Design the plate that carries the fixed electrode of a vacuum capacitor. Take its upper face as 0.

- On it stands a spiral of 0.3 mm copper strip, 58 mm across, with an inner radius of 10 mm that grows 0.6 mm each half turn. The spiral must sit centred and at a known angle.
- Below lie the vessel's floor and the foot, each 1.5 mm thick with a 20.1 mm centre hole, then a cover of 20.1 mm bore. The plate centres all three. The floor is flat over 67 mm.
- A 10 mm pump tube enters from below. Its free end is later squeezed to 15 mm wide, and the squeeze must not strain the joint.
- For assembly a 6 mm rod with a 2 mm key comes up the tube and must find the plate's centre and the spiral's inner end.
- The moving electrode's centre comes down to 18 mm.

Vacuum above, 1 bar below, 63 A, baked at 450 °C. Yearly need: 2,000.

Everything here is about one axis, so the plate is turned from oxygen-free copper, with the electrode face and pilot bore cut in one chucking. The disc is 66 mm across and 2.5 mm thick, and lies on the floor's flat.

A snail 0.5 mm high is milled on the face. It fills the spiral's first turn, and its step stops the strip's end, which sets both centre and angle. A 14 mm post rises 11.5 mm and leaves 6.5 mm to the moving electrode. Its top 5 mm hold the 6 mm pilot bore, with a keyway towards the spiral's inner end.

Below, a 20 mm boss hangs 4 mm: 3 mm for floor and foot, 1 mm for the cover. The pump tube is brazed high in the post, from 3 to 6.5 mm above the face. Under that seat the bore opens to 11.5 mm, so the tube stands free while its end is squeezed.

CAD program (CadQuery, mm):

```python
"""Base plate."""

import cadquery as cq

EDGE = 0.3  # broken edges
BRAZE = 0.04  # play on the diameter of a brazed seat
BASE_D, BASE_T = 66, 2.5
BOSS_D = 20
BOSS_H = 4
BOSS_BORE = 11.5
TUBE_D = 10
TUBE_SEAT = 3.5
STRIP_T = 0.3
GAP = 0.3
SPIRAL_R = 10
SPIRAL_FLAT = 0.4
SPIRAL_STEP = STRIP_T + GAP
SNAIL_H, SNAIL_RELIEF = 0.5, 9.5
PILOT_D, PILOT_L, KEY_W = 6, 5, 2
POST_D = 14
BASE_POST = 11.5
TUBE_UP = BASE_POST - PILOT_L


def cylinder(d, z0, z1):
    """A cylinder on the axis of the part being built."""
    return cq.Workplane("XY", origin=(0, 0, z0)).circle(d / 2).extrude(z1 - z0)


def spiral_snail():
    """The snail in a spiral's first turn: half circles about two centres, with a relief at the step."""
    r = SPIRAL_R - BRAZE / 2
    x, y = SPIRAL_STEP / 2, SPIRAL_FLAT / 2
    relief_y = (KEY_W - SPIRAL_FLAT) / 2
    relief = (
        cq.Workplane("XY")
        .center(SPIRAL_R + KEY_W, relief_y)
        .slot2D(2 * (SPIRAL_R + KEY_W - SNAIL_RELIEF) + KEY_W, KEY_W)
        .extrude(SNAIL_H)
    )
    return (
        cq.Workplane("XY")
        .moveTo(r - x, -y)
        .lineTo(r - x, y)
        .threePointArc((-x, y + r), (-x - r, y))
        .lineTo(-x - r, -y)
        .threePointArc((x, -y - r - SPIRAL_STEP), (x + r + SPIRAL_STEP, -y))
        .close()
        .extrude(SNAIL_H)
        .cut(relief)
    )


base = cylinder(BASE_D, -BASE_T, 0).faces(">Z").edges().chamfer(EDGE)
boss = cylinder(BOSS_D, -BASE_T - BOSS_H, -BASE_T)  # centres floor, foot and cover
post = cylinder(POST_D, 0, BASE_POST).faces(">Z").edges().chamfer(EDGE)

# The keyway points to the spiral's inner end
keyway = (
    cq.Workplane("XY", origin=(PILOT_D / 4, 0, TUBE_UP))
    .slot2D(PILOT_D / 2 + KEY_W, KEY_W)
    .extrude(PILOT_L)
)

result = (
    base.union(boss)
    .union(spiral_snail())
    .union(post)
    .cut(cylinder(BOSS_BORE, -BASE_T - BOSS_H, TUBE_UP - TUBE_SEAT))
    .cut(cylinder(TUBE_D + 2 * BRAZE, 0, TUBE_UP))  # with room for a drawn tube's scatter
    .cut(cylinder(PILOT_D, TUBE_UP, BASE_POST).union(keyway))
)
```
